- Carries a robot's head on its neck and lets it nod 15° each way. Datum: its seat on the neck collar's floor, at the neck's centre.
- Seat: four M4 screws at ±15 mm across and ±9 mm fore and aft. Three 3 mm cables come up the middle.
- Nod axis: crosswise, 48 mm up. The head's two legs stand astride this part; the faces of their bushes are 60.4 mm apart and their inner sides 62.4 mm.
- Left pivot: an M6 shoulder screw with a nut.
- Right, inside: a clutch hub with an 11.9 mm pilot on the axis and two M3 threads 8 mm above it, at ±11 mm. An M6 stop screw passes into it 17 mm above the axis, and the right pivot, an M6 shoulder screw, into its pilot.
- The collar's inside radius is 37.5 mm, and its rim is 40.5 mm up.
- Load: 14 N m on the head, nodding or turning.
- 300 a year.

A fork bent from one 3 mm sheet of S235 gives both cheeks and the base without a weld. The cheeks' outer faces are 60 mm apart, which leaves the head 0.2 mm a side. At 36 mm wide, the fork's corners lie 35 mm from the centre, inside the collar.

At the end of a nod the stop screw takes at most 14 N m / 17 mm = 824 N. That is 46 MPa on the edge of its hole. Stop and right pivot act on the same leg, so the right pivot takes the whole reaction, and the right cheek bends in its own plane with 824 N x (65 mm - 48 mm) = 14 N m. That is 14 000/648 = 22 MPa at the foot. The same 14 N m twist the base between the bend and the screws: 14 000/(0.316 x 36 x 3²) = 137 MPa of shear, if the collar's floor doesn't help. S235 yields at about 136 MPa in shear, so the base has nothing to spare and its surface can yield. The sheet must change to S355MC, which yields at about 205 MPa in shear and takes the same bends; 3 mm is then enough.

The left cheek ends 56 mm up and the right one 73 mm, because only the right carries the stop. Its 12 mm hole centres the hub's pilot. The two M3 holes are countersunk, since the head's leg passes 1.2 mm away. The holes in the cheeks are drilled after bending, so that errors in the bends don't shift the axis. An 18 mm hole in the base passes the cables.

The part in CadQuery (millimetres):

```python
"""Yoke."""

import cadquery as cq

THICK = 3
CLEAR = {3: 3.4, 4: 4.5, 5: 5.5, 6: 6.6, 8: 9}  # clearance holes
SUNK_HEAD = 6.72
NECK_FLOOR = 1297
NOD_Z, YOKE_HALF, YOKE_W = 1345, 30, 36
YOKE_SCREWS = [(x, y) for x in (-15, 15) for y in (-9, 9)]
NOD_GEAR_SCREWS = [(8, -11), (8, 11)]
NOD_STOP = 17
NOD_PIN = (8, 6)
NOD_PILOT = (12, 0.1)

NOD_PINS = [(0, 0), (NOD_STOP, 0)]

t, axis = THICK, NOD_Z - NECK_FLOOR
bend = YOKE_HALF - 2 * t  # where the flat floor ends
inner = YOKE_HALF - t
low, high = (axis + u + 8 for u, v in NOD_PINS)

# bent sheet with a low and a high cheek
yoke = (
    cq.Workplane("XZ")
    .moveTo(-bend, 0)
    .lineTo(bend, 0)
    .tangentArcPoint((YOKE_HALF, 2 * t), relative=False)
    .lineTo(YOKE_HALF, high)
    .lineTo(inner, high)
    .lineTo(inner, 2 * t)
    .tangentArcPoint((bend, t), relative=False)
    .lineTo(-bend, t)
    .tangentArcPoint((-inner, 2 * t), relative=False)
    .lineTo(-inner, low)
    .lineTo(-YOKE_HALF, low)
    .lineTo(-YOKE_HALF, 2 * t)
    .tangentArcPoint((-bend, 0), relative=False)
    .close()
    .extrude(YOKE_W / 2, both=True)
    .edges("|X")
    .edges(">>Z[-1] or >>Z[-2]")
    .fillet(16)
)

# holes in the floor
yoke = (
    yoke.copyWorkplane(cq.Workplane("XY", origin=(0, 0, t)))
    .pushPoints(YOKE_SCREWS)
    .hole(CLEAR[4])
    .pushPoints([(0, 0)])
    .hole(18)
)

# holes in the cheeks; the stop pin passes above the low one
yoke = (
    yoke.copyWorkplane(cq.Workplane("YZ", origin=(YOKE_HALF, 0, 0)))
    .pushPoints([(v, axis + u) for u, v in NOD_PINS])
    .hole(NOD_PIN[1] + 0.1)
    .pushPoints([(0, axis)])
    .hole(NOD_PILOT[0], 2 * t)
    # sunk under the head's leg, and above the collar's rim for the driver
    .pushPoints([(v, axis + u) for u, v in NOD_GEAR_SCREWS])
    .cskHole(CLEAR[3], SUNK_HEAD, 90, 2 * t)
)

result = yoke
```
